- Six M5 × 25 screws hold a robot's printed nylon waist block up against the output of its waist drive. Their heads, Ø8.5, would press straight on the nylon; this part has to prevent that.
- The screws stand on Ø36 and go up through the block's 14 mm roof into threads 10 mm deep.
- A moment of 55 N m across the joint pulls on the worst screw with 1.0 kN, so all are tightened to 2 kN.
- Under the roof a space of 72 × 84 mm is free, 20 mm high down to another drive; heads and part share it.
- The nylon should see less than 15 MPa for good.
- 2 a year.

Without help, a head bears on π/4 × (8.5² − 5.5²) = 33 mm² of nylon: 2,000 / 33 = 61 MPa, and the screws would work loose as it creeps. One common plate is simpler than six large washers and can't turn with the screws.

I cut it by laser from 3 mm 6061-T6, and it is only tumbled afterwards: a disc of 52 mm with a 20 mm hole in the middle and six holes of 5.5 mm on Ø36. It rests on about 1,670 mm², so six screws at 2 kN press with 7 MPa on average.

The thickness also suits the screws. Roof and plate together are 17 mm, which leaves 8 mm of thread in the output. Plate and heads take up 8 of the 20 mm below the roof.

CAD program (FreeCAD, mm):

```python
"""Spreader plate."""

import math

import FreeCAD as App
import Part
from FreeCAD import Vector

CLEAR = {2: 2.4, 2.5: 2.9, 3: 3.4, 4: 4.5, 5: 5.5}
WAIST_OUT_BOLTS = (36, 6)
SPREADER = (52, 20, 3)


def circle(pattern, start=0, centre=(0, 0)):
    """The places of a bolt circle (diameter, count)."""
    d, count = pattern
    turns = [math.radians(start + 360 * k / count) for k in range(count)]
    return [(centre[0] + d / 2 * math.cos(t), centre[1] + d / 2 * math.sin(t)) for t in turns]


def flat_plate(outline, thickness, holes):
    """A flat piece with round holes, given as (diameter, places)."""
    plate = outline.extrude(Vector(0, 0, thickness))
    drills = [
        Part.makeCylinder(d / 2, thickness + 2, Vector(x, y, -1))
        for d, points in holes
        for x, y in points
    ]
    return plate.cut(drills)


def make_spreader_plate():
    """Keeps the waist output's screws from sinking into the block"""
    outline = Part.Face(Part.Wire(Part.makeCircle(SPREADER[0] / 2)))
    return flat_plate(outline, SPREADER[2], [(SPREADER[1], [(0, 0)]), (CLEAR[5], circle(WAIST_OUT_BOLTS))])


result = make_spreader_plate()
Part.show(result)
```
